Spinning at up to 8,880 rpm, this piece joins a drone motor's magnet ring to its shaft and propeller hub, and passes 0.7 N m and 25 N of lift. Heights count from the upper bearing's inner ring, 5.6 mm outside, which it must press on: the magnet ring, 44.5 mm inside and 46 outside, ends at 1 mm, and the magnets in its bore end at -1 mm; still windings also reach 1 mm, between radii of 12.5 and 19 mm; the 4 mm shaft has a 5 mm head that seats at 6 mm, where a fan and the hub lie too, held by two M3 screws 12 mm apart. The fan's twelve vanes hang down to 2.5 mm between radii of 13 and 22 mm, the nearest 15° either side of the line of screws, and cooling air must pass through; 40,000 a year.

Air has to pass and the magnets have to run true, so this is a wheel: rim, six spokes and a boss. The spokes start at 1.5 mm, which clears the windings by 0.5 mm. They stand between the fan's vanes, two of which dip into each gap.

Each spoke is 3 mm wide and 2.5 high. At 0.7 N m it carries 5.7 N at the rim, about 20 MPa at the boss, well within A380. Die casting gives the open wheel directly. Spigot, nose and holes are then cut in one set-up, so ring and shaft share an axis.

A 44.46 mm spigot centres the magnet ring for bonding. The shaft's hole is 3.98 mm, a press fit over nearly 6 mm, and its head on the boss takes the lift positively. The 18 mm boss gives the hub screws 4.5 mm of thread; its nose narrows to 5.6 mm to touch only the bearing's inner ring.

The model, in CadQuery:

```python
"""Motor bell. z points to the propeller; the face of the bearing's inner ring, from which the brief counts heights, is at z = 28."""

import math
import cadquery as cq

DRAFT = 1
CAST_DRAFT = 2
LEAD_IN = 0.3
BEARING_W = 4
BEARING_Z = (5, 24)
INNER_RING = 5.6
RING_D = 46
RING_BORE = 44.5
RING_Z = (12, 29)
BELL_SPIGOT, BELL_RIM, BELL_BORE, BELL_BOSS, BELL_TOP, SPOKES, SPOKE_W, SPOKE_H = 1.5, 1.2, 41, 18, 34, 6, 3, 2.5
SHAFT_D = 4
PRESS = 0.02
HUB_SCREWS = 12


def lean(height, angle=DRAFT):
    return abs(height) * math.tan(math.radians(angle))


BASE_TOP = BEARING_Z[1] + BEARING_W
SPIGOT_SEAT = RING_BORE - 0.04
BELL_NOSE = BASE_TOP


def bell_wheel(stock=0.0):
    """Rim, spokes and boss of the bell, with stock on the faces that are turned."""
    z = RING_Z[1] + 0.5
    spigot, seat = SPIGOT_SEAT / 2 + stock, RING_Z[1] - stock
    rim = (
        cq.Workplane("XZ")
        .polyline([
            (BELL_BORE / 2, z),
            (BELL_BORE / 2 + 0.15, RING_Z[1] - BELL_SPIGOT),
            (spigot - LEAD_IN, RING_Z[1] - BELL_SPIGOT),
            (spigot, RING_Z[1] - BELL_SPIGOT + LEAD_IN),
            (spigot, seat),
            (RING_D / 2, seat),
            (RING_D / 2, RING_Z[1] + BELL_RIM),
            (BELL_BORE / 2 + 0.05, RING_Z[1] + BELL_RIM),
        ])
        .close()
        .revolve(360, (0, 0, 0), (0, 1, 0))
    )
    nose = BELL_NOSE - stock
    boss = (
        cq.Workplane("XZ")
        .polyline([
            (0, nose),
            (INNER_RING / 2, nose),
            (INNER_RING / 2 + 0.5, z),
            (BELL_BOSS / 2, z),
            (BELL_BOSS / 2 - lean(BELL_TOP - z, CAST_DRAFT), BELL_TOP),
            (SHAFT_D / 2 + LEAD_IN, BELL_TOP),
            (SHAFT_D / 2 - LEAD_IN, BELL_TOP - 2 * LEAD_IN),
            (0, BELL_TOP - 2 * LEAD_IN),
        ])
        .close()
        .revolve(360, (0, 0, 0), (0, 1, 0))
    )
    spokes = (
        cq.Workplane("XY", origin=(0, 0, z))
        .polarArray(BELL_BOSS / 2 - 1, 0, 360, SPOKES)
        .rect((RING_D - BELL_BOSS) / 2 + 0.5, SPOKE_W, centered=(False, True))
        .extrude(SPOKE_H, taper=2 * CAST_DRAFT)
    )
    return boss.union(spokes).union(rim)


def hub_screw_places():
    return [(0, -HUB_SCREWS / 2), (0, HUB_SCREWS / 2)]


bell = (
    bell_wheel()
    .faces(">Z")
    .workplane(origin=(0, 0, BELL_TOP))
    .hole(SHAFT_D - PRESS)
    .pushPoints(hub_screw_places())
    .hole(2 * 1.5)
)

result = bell
```
